This piece closes the right-hand end of the front float box on a hull-cleaning robot, and ties the box to the carrying rail. Measure y aft from the robot's middle and z up from the cleaned hull.

The box's flat end face has a 4.7 mm peg, 2 mm long, at y = -196, z = 306, and a 2.8 mm pilot hole at y = -122, z = 292. Its cover reaches forward to y = -222 and up to z = 330.

Outside lies the rail, a 15 mm tube along y at z = 321, its axis 12.5 mm from the end face. A corner block is held by two M4 screws that come in from outside at y = -178, z = 321 and y = -213, z = 286; they need threads here, and their tips reach 3 mm inward past the end face. For the upper one the box has a 9 mm hole through its wall; the lower one passes under the box. Another plate lies below z = 268.

When the robot is carried, up to 200 N lifts the rail. Back the tube from above at y = -118. Sea water; 50 a year.

A flat end with one bend suits laser-cut sheet, and 2 mm stainless 316 stands the sea and the rail's load.

The outline follows the box's end, with large rounds at its upper corners, and stays above z = 269. A 5 mm hole finds the peg and a 4 mm hole takes the screw into the pilot. Two millimetres hold fewer than three turns of an M4 thread, so the corner block's screws get clinch nuts, pressed into 5.4 mm holes from the box's side. The nuts must be of precipitation-hardened stainless (A286), as common stainless ones are too soft to clinch in 316 sheet.

An 18 mm tab is bent outward over the rail, 0.2 mm above the tube and just past its axis. With all 200 N on it, the tab's root sees 200 x 11.5 / (18 x 2² / 6) = 192 MPa, a little under the yield of about 205 MPa. The inside bend radius is 2 mm, and 2 mm relief cuts beside the tab keep the bend from tearing the plate.

The part in CadQuery (millimetres):

```python
"""Right front end plate: x is the robot's y, y its z. z = 2 lies against the box, and the tab points to -z."""

import cadquery as cq

END_PLAY = 0.2
CLINCH_HOLE = 5.4  # for a self-clinching nut M4
TUBE_D = 15
BOX_X = 162
END_T = 2
BOX_TOP = 330
BLOCK_SCREW = 35
RAIL_X, RAIL_Z = BOX_X + END_T + 10.5, 321
LEG_Y = -213
FRONT_END = [(-222, 330), (-222, 278), (-204, 278), (-190, 298), (-116, 269), (-44, 270), (-72, 330)]
END_SCREW, END_PEG = (-122, 292), (-196, 306)
TAB_Y, TAB_W, TAB_R, TAB_RELIEF = -118, 18, 2, 2  # a tab of the end plate is bent out over the rail
TAB_Z, TAB_REACH = RAIL_Z + TUBE_D / 2 + END_PLAY, RAIL_X + 1 - BOX_X - END_T

# y and z of the corner block's two screws
block_screws = [(LEG_Y + BLOCK_SCREW, RAIL_Z), (LEG_Y, RAIL_Z - BLOCK_SCREW)]
knee = TAB_Z - TAB_R

plate = (
    cq.Workplane("XY")
    .polyline(FRONT_END)
    .close()
    .extrude(END_T)
    .edges("|Z and (not >Y)")
    .fillet(4)
    .edges("|Z and >Y")
    .edges(">X")
    .fillet(30)
    .edges("|Z and >Y")
    .edges("<X")
    .fillet(22)
    .faces(">Z")
    .workplane(origin=(0, 0, 0))
    .pushPoints(block_screws)
    .hole(CLINCH_HOLE)
    .pushPoints([END_SCREW])
    .hole(4)
    .pushPoints([END_PEG])
    .hole(5)
)

relief = cq.Workplane("XY", origin=(TAB_Y, knee - TAB_RELIEF, 0)).box(
    TAB_W + 2 * TAB_RELIEF, BOX_TOP - knee + TAB_RELIEF, END_T, centered=(True, False, False)
)

tab = (
    cq.Workplane("YZ", origin=(TAB_Y, 0, 0))
    .moveTo(knee - TAB_RELIEF, END_T)
    .lineTo(knee, END_T)
    .tangentArcPoint((TAB_Z + END_T, -TAB_R), relative=False)
    .lineTo(TAB_Z + END_T, -TAB_REACH)
    .lineTo(TAB_Z, -TAB_REACH)
    .lineTo(TAB_Z, -TAB_R)
    .tangentArcPoint((knee, 0), relative=False)
    .lineTo(knee - TAB_RELIEF, 0)
    .close()
    .extrude(TAB_W / 2, both=True)
)

result = plate.cut(relief).union(tab)
```
